One pin is to serve two pivots of a tracked mower, on both sides of the machine. It must come out in the field with hand tools.

- Deck crank pivot: from the outer face inward the parts stack up to 50.4 mm, in 12 mm bushes. The track's edge runs 8 mm outside that face.
- Dozer pivot: the stack is 49.7 mm. First come two frame plates, 7.8 mm together, with 12.2 mm holes. Then comes the blade arm's boss, with a 12 mm bush at each end. Nothing supports the inner end.
- Design load, from an even push on the blade: 4.1 kN across the dozer pivot. It acts 10.6 mm from the middle of the plates, at the middle of the nearer bush.
- Slow swings of up to 54°, in mud and water.
- 1,600 a year.

The dozer pivot decides the diameter, because the frame holds the pin on one side only. Bending is 4,060 N × 10.6 mm = 43 N m. On 11.94 mm that gives 257 MPa, which C45 carries; a 10 mm pin would see about 440 MPa, which untreated C45 may not hold.

The pin is turned from bar and zinc plated. At 11.94 mm it slides in the 12 mm bushes.

A 20 mm head, 4 mm high, stays 4 mm clear of the track. At the other end is a groove for a standard 12 mm circlip, 11.5 mm in diameter and 1.1 mm wide, so circlip pliers are enough to free it. The grip between head and groove is 50.85 mm. That leaves about 0.5 mm of play at the crank and 1.2 mm at the dozer, so one length does for both.

CAD program (CadQuery, mm):

```python
"""Pivot pin."""

import cadquery as cq

HEAVY = 6.35
SIDE_Y = 308
RAIL_Y = 268
PIVOT_SHIM = 2
BUSH_FLANGE = 1
SHIM_PLAY = 0.3
CRANK_Y = RAIL_Y - BUSH_FLANGE - PIVOT_SHIM - SHIM_PLAY
CRANK_IN = CRANK_Y - HEAVY
PIN_D = 11.94
PIN_HEAD = (20, 4)
PIN_GROOVE = (11.5, 1.1)
PIN_TIP = 2.5
CRANK_GRIP = SIDE_Y + BUSH_FLANGE - CRANK_IN + 0.2


def headed_pin(grip):
    """A pin whose head bears on z = 0, with a circlip groove beyond the grip."""
    (head, high), (groove, wide), r = PIN_HEAD, PIN_GROOVE, PIN_D / 2
    end = -grip - wide - PIN_TIP
    return (
        cq.Workplane("XZ")
        .polyline([
            (0, high), (head / 2 - 0.6, high), (head / 2, high - 0.6), (head / 2, 0),
            (r, 0), (r, -grip), (groove / 2, -grip), (groove / 2, -grip - wide), (r, -grip - wide),
            (r, end + 0.8), (r - 0.8, end), (0, end),
        ])
        .close()
        .revolve(360, (0, 0, 0), (0, 1, 0))
    )


result = headed_pin(CRANK_GRIP)
```
